The foot of a hospital table is boxed in by a powder-coated sheet cover, and this plate protects the lower part of each flat side from shoes and trolley wheels. From the middle of the side, that face is flat for 190 mm each way and rises from 45 mm above the floor, just over a plinth whose top is at 44 mm; the cover's screw heads, 9.5 mm across, sit 65 and 125 mm to one side of the middle, at heights of 90 and 265 mm, and must stay free for a key. A moving cover passes 36 mm outside the face, the floor is mopped with disinfectant, and 400 plates are needed a year.

Knocks from shoes and wheels call for a second skin that can be replaced without changing the whole cover. I make it from 2 mm DC01 sheet, powder coated like its neighbour. It is bonded on, so the cover needs no more holes, and it stands only 2 mm proud, leaving 34 mm to the moving cover.

The plate starts 48 mm above the floor, clear of the plinth, and is 200 mm high. It is a rectangle that reaches 188 mm each way from the middle, 2 mm inside the flat part of the face, and covers 747 cm² of the 760 cm² of flat face at its height. A plate that stopped 48 mm from the middle, short of the screws, and sloped back on the other side would cover only 290 cm², and nothing from 48 to 190 mm on the screws' side. Two holes of 16 mm go round the lower screw heads, 65 and 125 mm from the middle and 90 mm above the floor. They leave 3 mm all round each head, so a key still reaches it; the upper heads begin 12 mm above the plate.

The corners are rounded, 6 mm below and 12 mm above, so that they do not catch a cloth or a shoe. A flat laser-cut blank is the whole part; nothing needs bending.

The model, in FreeCAD:

```python
"""Base shield."""

import FreeCAD as App
import Part
from FreeCAD import Vector

PLINTH_TOP = 44
SHEET_T = 2
SHIELD_FOOT = 278
SHIELD_X = 188  # the cover's face is flat for 190 each way
COVER_SCREWS, SCREW_WAY_D = [(65, 90), (125, 90)], 16  # the cover's lower screws, and the way in for their key
Y = Vector(0, 1, 0)

bottom, top = PLINTH_TOP + 4, SHIELD_FOOT - 30
shield = Part.makeBox(2 * SHIELD_X, SHEET_T, top - bottom, Vector(-SHIELD_X, -SHEET_T / 2, bottom))
for z, radius in [(bottom, 6), (top, 12)]:
    corners = [e for e in shield.Edges if abs(e.Length - SHEET_T) < 0.01 and abs(e.CenterOfMass.z - z) < 0.01]
    shield = shield.makeFillet(radius, corners)

for x, z in COVER_SCREWS:
    shield = shield.cut(Part.makeCylinder(SCREW_WAY_D / 2, 2 * SHEET_T, Vector(x, -SHEET_T, z), Y))

result = shield
Part.show(result)
```
